- Upper covering of a model aeroplane's left wing panel, glued to ribs, spar and edge strips. 50 a year.
- Distances run out from the centre line, y forward from the trailing edge.
- Root section, y/z: −10/0, 150/20, 214/24.5, 266/24.5, 307/20.4, 332/14.2. It tapers straight toward a point 1,290 mm out at y −10. The panel ends at 712 mm.
- Leading edge strip begins at y 332 at the root and 143 at the end.
- The fixed trailing edge is at y −1. From 365 mm outward an aileron takes the space behind y 39.
- The panels meet at the centre with 1° of dihedral each.
- A 6 mm bolt passes at 17 mm out, y 52. A servo lead with its plug comes out at 31 mm, y 205.
- Ribs are at most 80 mm apart. Load: 650 Pa at 6 g. Fuel and oil fall on it.

The section is given as straight lines that all taper to one point. A sheet can therefore cover it by bending along straight lines, without stretching. I cut one flat piece of 0.6 mm three-ply birch on the laser and bend it hot over a form. The bend radii are 500, 300, 180 and 40 mm from rear to front. Even the tightest strains the sheet only 0.6 / 80 = 0.75%.

Across the widest bay, 650 Pa gives about 9 MPa in the skin, which birch carries easily, but only if the face grain runs along the span. Laid the other way, the 0.2 mm middle ply would have to carry the load alone, at 6 × 0.52 / 0.2² = 78 MPa, which leaves little in hand. So I cut the sheet with its face grain along the span, and that way it also bends more easily over the form.

The rear edge steps forward to y 39.4 for the aileron. The root edge is not quite straight: with 1° of dihedral the higher parts of the section would collide at the centre, so it is trimmed by up to half a millimetre. There is a 7 mm hole for the bolt and a 10 mm hole for the lead. Paint has to keep fuel out of the wood.

CAD program (CadQuery, mm):

```python
"""Left top skin."""

import math
import cadquery as cq

GLUE = 0.05  # glue line
DIHEDRAL = 1
WING_CHORD = 346  # leading edge on the centre line
WING_APEX = 1290  # where the taper would run out
WING_SECTION = ((-10, 0), (150, 20), (214, 24.5), (266, 24.5), (307, 20.4), (332, 14.2))  # upper half of a symmetric 14% section
WING_RADII = (500, 300, 180, 40)  # the skin is bent over these at the section's corners
WING_TAIL = -1  # fixed trailing edge
WING_END = 712  # where the tip block begins
SKIN = 0.6
BOLT_X = 17
BOLT_Y = 52
BOLT_D = 6
LEAD_EXIT = (31, 205)
LEAD_HOLE = 10
AILERON_Y = 39
AILERON_X = (366, 711)
HINGE_GAP = 0.4


def along(points, y):
    """Height at y of the broken line through points."""
    (y0, z0), (y1, z1) = next(((a, b) for a, b in zip(points, points[1:]) if y <= b[0]), points[-2:])
    return z0 + (z1 - z0) * (y - y0) / (y1 - y0)


def at(x, y, z=0):
    """The point (y, z) of the root section, carried out to the station x."""
    size = 1 - x / WING_APEX
    tail = WING_SECTION[0][0]
    return cq.Vector(x, tail + (y - tail) * size, z * size)


def ruling(y, z=0):
    return (at(WING_END, y, z) - at(0, y, z)).normalized()


def normals():
    """The directions in which the flats of the upper skin face, from tail to nose."""
    return [
        ruling(y0, z0).cross(cq.Vector(0, y1 - y0, z1 - z0)).normalized()
        for (y0, z0), (y1, z1) in zip(WING_SECTION, WING_SECTION[1:])
    ]


def cut(x, inset=0):
    """The section at station x behind the leading edge strip, inset from the outside."""
    flats = normals()
    arcs = []
    for corner, radius, a, b in zip(WING_SECTION[1:], WING_RADII, flats, flats[1:]):
        line = ruling(*corner)
        centre = cq.Vector(0, *corner) - (a + b) * (radius / (1 + a.dot(b)))
        rim = [centre + normal * (radius - inset) for normal in (a, (a + b).normalized(), b)]
        points = [p + line * ((x - p.x) / line.x) for p in rim]
        arcs.append([(p.y, p.z) for p in points])

    tail = WING_SECTION[0][0] - inset / flats[0].y
    front = at(x, WING_SECTION[-1][0]).y - GLUE
    last = flats[-1]
    origin = cq.Vector(0, *WING_SECTION[-2]) - last * inset
    top = origin.z - (last.x * (x - origin.x) + last.y * (front - origin.y)) / last.z

    outline = cq.Workplane("YZ", origin=(x, 0, 0)).moveTo(tail, 0)
    for (y0, z0), (y1, z1), (y2, z2) in arcs:
        outline = outline.lineTo(y0, -z0).threePointArc((y1, -z1), (y2, -z2))
    outline = outline.lineTo(front, -top).lineTo(front, top)
    for start, middle, end in reversed(arcs):
        outline = outline.lineTo(*end).threePointArc(middle, start)
    return outline.close().val()


def solid(inset=0):
    sections = [cut(x, inset) for x in (-5, WING_END + 1)]
    return cq.Workplane(obj=cq.Solid.makeLoft(sections, True))


def make_right_top_skin():
    """The two panels' skins butt on the centre rib."""
    front = WING_SECTION[-1][0] + 5
    end = WING_END - GLUE
    notch = AILERON_X[0] - 1
    root_edge = [
        (along(WING_SECTION, y) * math.tan(math.radians(DIHEDRAL)) + 2 * GLUE, y)
        for y in (front, *(y for y, z in WING_SECTION[-2:0:-1]), WING_TAIL)
    ]
    plan = (
        cq.Workplane("XY")
        .polyline([
            *root_edge,
            (notch, WING_TAIL),
            (notch, AILERON_Y + HINGE_GAP),
            (end, AILERON_Y + HINGE_GAP),
            (end, front),
        ])
        .close()
        .moveTo(BOLT_X, BOLT_Y)
        .circle(BOLT_D / 2 + 0.5)
        .moveTo(*LEAD_EXIT)
        .circle(LEAD_HOLE / 2)
        .extrude(WING_CHORD)
    )
    return solid().cut(solid(SKIN)).intersect(plan)


right = make_right_top_skin()

result = right.mirror("YZ")
```
